In a robot's elbow, a motor pinion of 20 teeth, module 2, must drive a hollow shaft at 4.75 to 1, with 115 mm between axes. Levels run forward from the rear face of the pinion's mesh, which is 18 mm wide.

The shaft enters from the front and carries an involute spline of 58 teeth, module 1, 25°, 59.53 mm over the tips, from 17 to 55 mm. A 75 × 105 × 16 ball bearing at 47 to 63 mm carries the wheel in the housing. Inside the wheel, at 1 to 14 mm, sits the outer ring of a 60 × 85 × 13 bearing, which supports the next shaft. The peak torque is 91 N m at up to 850 rpm, in grease. Play in the mesh shows at the tool. Three thousand are wanted yearly.

The ratio asks for 95 teeth, 194 mm over the tips. At 91 N m the tooth force is 91 / 0.095 = 960 N, and the root stress about 960 / (18 × 2 × 0.45) = 59 MPa. Strength is easy, so wear and accuracy set the steel: 16MnCr5, forged, turned, hobbed and case-hardened, with the flanks ground last. Each tooth is thinned by 0.12 mm for backlash.

The rear face has an 85 mm recess, 14 mm deep, for the inner bearing's outer ring. Beyond it a 76 mm relief keeps the floor off that bearing's inner ring.

Forward, the hub steps down from 100 to 82 mm and then to a seat ground to 75 k5, which is 75.002 to 75.015 mm, and drawn as 75.02 mm. The 82 mm shoulder touches only the inner ring of the main bearing. The spline is broached through the hub, 48 mm long, and pressed onto the shaft over the tooth tips, which centres the wheel and grips it.

The model, in FreeCAD:

```python
"""J4 wheel. Z runs forward, and the brief's level 0 lies at z = 197."""

import math
import FreeCAD as App
import Part
from FreeCAD import Vector

Z = Vector(0, 0, 1)
GRIP = 0.02         # as drawn; the seat under the turning bearing ring is ground to k5
LEAD = 0.6          # lead-in chamfer


def polar(radius, angle, level):
    return Vector(radius * math.cos(angle), radius * math.sin(angle), level)


def turned(profile):
    """A profile of (radius, level), revolved about Z from -X, where both sets of teeth have a gap."""
    points = [Vector(-r, 0, s) for r, s in profile]
    return Part.Face(Part.makePolygon(points + points[:1])).revolve(Vector(0, 0, 0), Z, 360)


def steps(outside, inside, lead=LEAD):
    """The profile of a stepped round piece from (diameter, from, to) outside and inside, with a lead-in on each standing edge."""
    path = [Vector(d / 2, s, 0) for d, a, b in outside for s in (a, b)]
    path += [Vector(d / 2, s, 0) for d, a, b in reversed(inside) for s in (b, a)]
    profile = []
    for before, here, after in zip(path[-1:] + path[:-1], path, path[1:] + path[:1]):
        back, on = before - here, after - here
        if on.cross(back).z > 0:
            corners = [here + way * (lead / way.Length) for way in (back, on)]
        else:
            corners = [here]
        profile += [(p.x, p.y) for p in corners]
    return profile


WRIST_MODULE = 2
WRIST_FACE = 18
WHEEL_TEETH = 95
WHEEL_X = 197
RING_SEAT = 85      # outside of the 61912 bearing
BACKLASH = {"motor": 0.12, "spline": 0.03}


def flank(module, teeth, backlash, angle=20, shift=0):
    """Radius and half angle of a tooth at the foot, middle and tip of its involute."""
    pitch, slant = module * teeth / 2, math.radians(angle)
    base = pitch * math.cos(slant)

    def involute(roll):
        return math.tan(roll) - roll

    foot, tip = max(base, pitch + (shift - 0.95) * module), pitch + (1 + shift) * module
    half = (module * (math.pi / 2 + 2 * shift * math.tan(slant)) - backlash) / (2 * pitch) + involute(slant)
    return [(r, half - involute(math.acos(base / r))) for r in (foot, (foot + tip) / 2, tip)]


def tooth_gaps(module, count, start, end, backlash):
    """What is cut away around spur teeth between two levels, with a tooth on +X."""
    tip = module * (count + 2)
    root = tip - 4.5 * module
    level, height = start - 0.5, end - start + 1
    side, step = flank(module, count, backlash), 2 * math.pi / count
    beyond = (side[2][0] + 0.3, side[2][1] - 0.4 * (side[1][1] - side[2][1]) / module)
    edges = []
    for k in range(count):
        rising, falling = [[polar(r, k * step + way * a, level) for r, a in (side[0], side[1], beyond)] for way in (-1, 1)]
        following = polar(side[0][0], (k + 1) * step - side[0][1], level)
        edges += [Part.Arc(*rising).toShape(),
                  Part.LineSegment(rising[2], falling[2]).toShape(),
                  Part.Arc(*falling[::-1]).toShape(),
                  Part.Arc(falling[0], polar(root / 2, (k + 0.5) * step, level), following).toShape()]
    teeth = Part.Face(Part.Wire(edges)).extrude(Z * height)
    return Part.makeCylinder(tip / 2 + 5, height, Vector(0, 0, level)).cut(teeth)


def hub_spline(count, start, end):
    """The broached mate of a shaft's involute spline: module 1, 25 degrees; it is pressed on over the tips."""
    side = flank(1, count, -BACKLASH["spline"], 25, -0.25)
    points = [polar(r, 2 * math.pi * k / count + way * a, start)
              for k in range(count) for way, half in ((-1, side), (1, side[::-1])) for r, a in half]
    return Part.Face(Part.makePolygon(points + points[:1])).extrude(Z * (end - start))


SPLINE_TEETH = 58
WHEEL_TIP = WRIST_MODULE * (WHEEL_TEETH + 2)
WHEEL_BORE = (SPLINE_TEETH - 2, 213, 261)

wheel = turned(steps([(WHEEL_TIP, 197, 215), (100, 215, 224), (82, 224, 244), (75 + GRIP, 244, 261)],
                     [(RING_SEAT, 197, 211), (76, 211, 213), WHEEL_BORE]))
wheel = wheel.cut(hub_spline(SPLINE_TEETH, 213, 261))
wheel = wheel.cut(tooth_gaps(WRIST_MODULE, WHEEL_TEETH, WHEEL_X, WHEEL_X + WRIST_FACE, BACKLASH["motor"]))

result = wheel.removeSplitter()
Part.show(result)
```
